The fingers of a small robot gripper are hard and smooth, and need a soft end that holds objects.

1. Each finger ends in a tongue, 10 mm long, 4.6 mm wide and 4 mm thick, which flares to 5.2 mm wide at its end. The finger behind it is 6 mm thick, and meets the tongue's outer side, away from the gripping face, in a 1.6 mm fillet.
2. The gripping face lies 4.8 mm from the tongue's midline, so that the two tips just meet when the gripper shuts.
3. Two tips together hold 200 g by friction. They press with 8 N at least and 14 N on a 50 mm object.
4. The tip stays on in use, yet can be replaced by hand without tools.
5. It works in dry rooms. We need 800 a year.

Each face carries 1 N of weight under at least 8 N of force, so a friction coefficient of 0.13 is enough. Natural rubber gives well over that, and it stretches, which lets the tip hold itself on without glue or screw.

I mould it as a block, 12.3 mm long, 9.6 mm wide and 6.6 mm thick, with a pocket for the tongue. The pocket is 0.3 mm smaller than the tongue both ways, 4.3 × 3.7 mm, so the rubber grips all round, and the flared end bites behind that. It can still be peeled off by hand.

The pocket is 8.5 mm deep and leaves 3.8 mm of rubber at the nose. It takes the front 8.3 mm of the tongue, so the rubber ends 1.7 mm before the finger's shoulder and stays clear of the fillet there. The gripping face has 2.65 mm behind it, which lets it give a little round an object.

The outer corner of the nose is rounded to 7.5 mm, so the closed fingers taper toward the front. The gripping edge has only 1.2 mm, to keep the face long for small things.

The part in OpenSCAD (millimetres):

```openscad
/*
Finger tip. A rubber sleeve, stretched over the finger's tongue, whose end is flared to keep it on.

The origin is on a pivot of the finger, at half its thickness. The tongue starts at x = 29.7 and points along +X,
its midline lies at y = -9.8, and the gripping face looks to -Y.
*/

$fn = 96;

TIP_START = 29.7;
TIP_END = 43.7;
JAW_FACE = -14.6;
TIP_BACK = -5;
TIP_T = 6.6;
TONGUE = [10, 4.6, 4];  // length, width and thickness inside the rubber tip
TONGUE_Y = -9.8;
TIP_STRETCH = 0.3;

JAW_R = 1.2;   // rounding of the end at the gripping face
BACK_R = 7.5;  // rounding of the end at the back
eps = 0.01;

start = TIP_START + 1.7;

// The points of a quarter circle, counterclockwise from the angle a.
function quarter(centre, r, a) =
    let (n = $fn / 4)
    [for (i = [0:n]) centre + r * [cos(a + 90 * i / n), sin(a + 90 * i / n)]];

module outline() {
    polygon(concat(
        [[start, JAW_FACE]],
        quarter([TIP_END - JAW_R, JAW_FACE + JAW_R], JAW_R, -90),
        quarter([TIP_END - BACK_R, TIP_BACK - BACK_R], BACK_R, 0),
        [[start, TIP_BACK]]
    ));
}

module tongue_pocket() {
    length = TIP_START + TONGUE[0] + 0.2 - start;
    width = TONGUE[1] - TIP_STRETCH;
    thickness = TONGUE[2] - TIP_STRETCH;
    translate([start - eps, TONGUE_Y - width / 2, -thickness / 2])
        cube([length + eps, width, thickness]);
}

module tip() {
    difference() {
        linear_extrude(height = TIP_T, center = true)
            outline();
        tongue_pocket();
    }
}

tip();
```
